- Job: close one end of a twin-cylinder rotary actuator and bring in its air, as two separate circuits at up to 7 bar.
- Datum: joint face; y from the housing's midplane, z from its base. The housing is 50 wide and 34.5 high.
- Cylinders: 16 mm bores at y ±12.5, z 15.5. Pistons come no nearer than 3.5 mm to the joint face.
- Cylinder seals: a 16 x 1.2 O-ring round each bore, in a seat in the housing 19.2 across and 0.9 deep, seals against the cover's flat joint face.
- Each circuit feeds its own cylinder and a 3 mm air way in the housing at y ±18.5, z 31.
- M5 fittings, thread up to 5 long and shoulder 10 across, go into the end face or into the sides; unused ports are plugged.
- M3 threads in the housing at (±8.5, 30.5) and (±15.5, 3.8).
- Switch slots, 6.6 wide and 4.5 deep, at z 5.7 and 25.7 on both sides, must stay open at the end.
- A stop arm sweeps overhead at z 35.5.
- Yearly need: 600.

Two circuits have to reach four ports, two cylinders and two air ways inside a flat plate. Straight drillings do that, so the cover is milled from 6061, 9 mm thick, and anodised.

On each side one upright 2 mm drilling links the face port, the side port and the housing's air way. It stands 2.75 mm from the joint, so the face port's 5.2 mm thread ends just before it and a fitting can't block it. A pressed 2.5 mm ball shuts its mouth. The ball stands 0.45 mm proud, still 0.8 mm under the arm.

A 2.5 mm hole leads from the side port into the cylinder, through a spigot 15.9 mm across and 2 mm long. The two spigots locate the cover in the bores, and leave at least 1.5 mm to the pistons.

Notches 7 mm wide carry the switch slots through, though a fitting in the end face partly covers the upper one beside it. Screw heads sit in 3.8 mm counterbores. Recesses round the air ways hold small O-rings.

CAD program (CadQuery, mm):

```python
"""Port cover. Each side has two ports in parallel. They feed the near end of that side's bore and its gallery."""

import cadquery as cq

EDGE = 0.4  # broken outside edges
LEAD = 0.3  # chamfer round the outer face
SMALL_LEAD = 0.2  # lead-in of small holes and pins
REAM_STOCK, REAM_ROOM = 0.1, 0.5  # a reamed hole is first drilled so much smaller and deeper
PITCH = {3: 0.5, 4: 0.7, 5: 0.8, 8: 1.25}  # metric coarse threads
CLEAR_HOLE = {3: 3.4, 4: 4.3, 5: 5.5}  # their clearance holes
BODY_W = 50
BODY_H = 34.5
BORE_Y = 12.5
BORE_Z = 15.5
GALLERY_Y = 18.5
GALLERY_Z = 31
SLOT_Z = (5.7, 25.7)  # T-slots for magnetic switches
SLOT_DEPTH = 4.5
COVER_T, COVER_INSET = 9, 0.25  # short of the body's top and base, and flush with its sides
NOTCH_W, NOTCH_R = 7, 1  # the switch slots run on through the covers
SPIGOT_D, SPIGOT_L = 15.9, 2  # they locate a cover in the cylinders
COVER_M, COVER_CBORE_D, COVER_CBORE_DEPTH = 3, 5.8, 3.8
COVER_SCREWS = [(side * y, z) for y, z in ((8.5, 30.5), (15.5, 3.8)) for side in (-1, 1)]
PORT_M = 5  # M5 x 0.8 ports to ISO 16030, for push-in fittings with a thread up to 5 long
PORT_Y, PORT_Z = 17.25, 30.2
FACE_PORT_THREAD, SIDE_PORT_THREAD, SIDE_PORT_DEPTH = 5.2, 5.5, 14.5
RISER_D = 2
FEED_D = 2.5
RISER_Y = 18
PORT_RISER_X = -2.75  # behind the face ports' threads, so that the tap and a fitting clear ball and air way
RISER_PAST = 2.5  # it runs so far past the side port's axis
RISER_BALL = 2.5
RISER_BALL_DEPTH = 0.8
BALL_GRIP, BALL_SEAT = 0.05, 0.8  # interference, and reamed length beyond the centre
GALLERY_SEAT_D, GALLERY_SEAT_DEPTH = 5.1, 0.75  # seat of the O-ring round each gallery, the housing's air way
SIDES = (-1, 1)

top = BODY_H - COVER_INSET
# workplanes on the cover's faces, with z pointing out of them
OUTER_FACE = cq.Workplane(cq.Plane(origin=(-COVER_T, 0, 0), xDir=(0, -1, 0), normal=(-1, 0, 0)))
JOINT_FACE = cq.Workplane("YZ")
SPIGOT_FACE = cq.Workplane("YZ", origin=(SPIGOT_L, 0, 0))
TOP_FACE = cq.Workplane("XY", origin=(0, 0, top))


def tap_drill(m):
    return round(m - PITCH[m], 1)


def drill_depth(m, thread):
    """Full-diameter depth of the tap drill under a blind thread."""
    return round(thread + 1.6 * PITCH[m], 1)


def cover_outline():
    """Corners (y, z) of a cover's outline."""
    side, floor, low, high = BODY_W / 2, BODY_W / 2 - SLOT_DEPTH, COVER_INSET, BODY_H - COVER_INSET
    half = [(side - EDGE, low), (side, low + EDGE)]
    for z in SLOT_Z:
        lower = [(side, -NOTCH_W / 2 - EDGE), (side - EDGE, -NOTCH_W / 2), (floor, -NOTCH_W / 2)]
        half += [(y, z + dz) for y, dz in lower] + [(y, z - dz) for y, dz in reversed(lower)]
    half += [(side, high - EDGE), (side - EDGE, high)]
    return half + [(-y, z) for y, z in reversed(half)]


def cover_plate(riser_x):
    """The plate with its spigots, its screw holes and the seats of O-rings and balls. The joint face is x = 0 and the outer face looks to -x."""
    floor = BODY_W / 2 - SLOT_DEPTH
    bores = [(side * BORE_Y, BORE_Z) for side in SIDES]
    galleries = [(side * GALLERY_Y, GALLERY_Z) for side in SIDES]
    risers = [(riser_x, side * RISER_Y) for side in SIDES]
    ball_d, ball_depth = RISER_BALL - BALL_GRIP, RISER_BALL_DEPTH + BALL_SEAT

    plate = (
        cq.Workplane("YZ")
        .polyline(cover_outline())
        .close()
        .extrude(-COVER_T)
        .edges("|X")
        .filter(lambda e: abs(abs(e.Center().y) - floor) < 0.01)
        .fillet(NOTCH_R)
        .faces("<X")
        .edges()
        .chamfer(LEAD)
    )
    plate = (
        plate.copyWorkplane(JOINT_FACE)
        .pushPoints(bores)
        .circle(SPIGOT_D / 2)
        .extrude(SPIGOT_L)
        .faces(">X")
        .edges()
        .chamfer(EDGE)
    )
    plate = (
        plate.copyWorkplane(OUTER_FACE)
        .pushPoints(COVER_SCREWS)
        .cboreHole(CLEAR_HOLE[COVER_M], COVER_CBORE_D, COVER_CBORE_DEPTH, COVER_T)
    )
    # each gallery of the body opens through an O-ring into an upright drilling, which a ball shuts
    plate = (
        plate.copyWorkplane(JOINT_FACE)
        .pushPoints(galleries)
        .hole(GALLERY_SEAT_D, GALLERY_SEAT_DEPTH)
        .pushPoints(galleries)
        .hole(RISER_D, -riser_x)
    )
    return (
        plate.copyWorkplane(TOP_FACE)
        .pushPoints(risers)
        .hole(ball_d - REAM_STOCK, ball_depth + REAM_ROOM)
        .pushPoints(risers)
        .cskHole(ball_d, ball_d + 2 * SMALL_LEAD, 90, ball_depth)
    )


face_ports = [(side * PORT_Y, PORT_Z) for side in SIDES]

cover = (
    cover_plate(PORT_RISER_X)
    .copyWorkplane(TOP_FACE)
    .pushPoints([(PORT_RISER_X, side * RISER_Y) for side in SIDES])
    .hole(RISER_D, top - BORE_Z + RISER_PAST)
    .copyWorkplane(OUTER_FACE)
    .pushPoints(face_ports)
    .hole(tap_drill(PORT_M), drill_depth(PORT_M, FACE_PORT_THREAD))
    .pushPoints(face_ports)
    .hole(PORT_M, FACE_PORT_THREAD)
)
for side, plane in zip(SIDES, ("XZ", "ZX")):
    cover = (
        cover.copyWorkplane(cq.Workplane(plane, origin=(-COVER_T / 2, side * BODY_W / 2, BORE_Z)))
        .pushPoints([(0, 0)])
        .hole(tap_drill(PORT_M), SIDE_PORT_DEPTH)
        .pushPoints([(0, 0)])
        .cskHole(PORT_M, PORT_M + 2 * SMALL_LEAD, 90, SIDE_PORT_THREAD)
    )
cover = (
    cover.copyWorkplane(SPIGOT_FACE)
    .pushPoints([(side * BORE_Y, BORE_Z) for side in SIDES])
    .hole(FEED_D, SPIGOT_L + COVER_T / 2)
)

result = cover
```
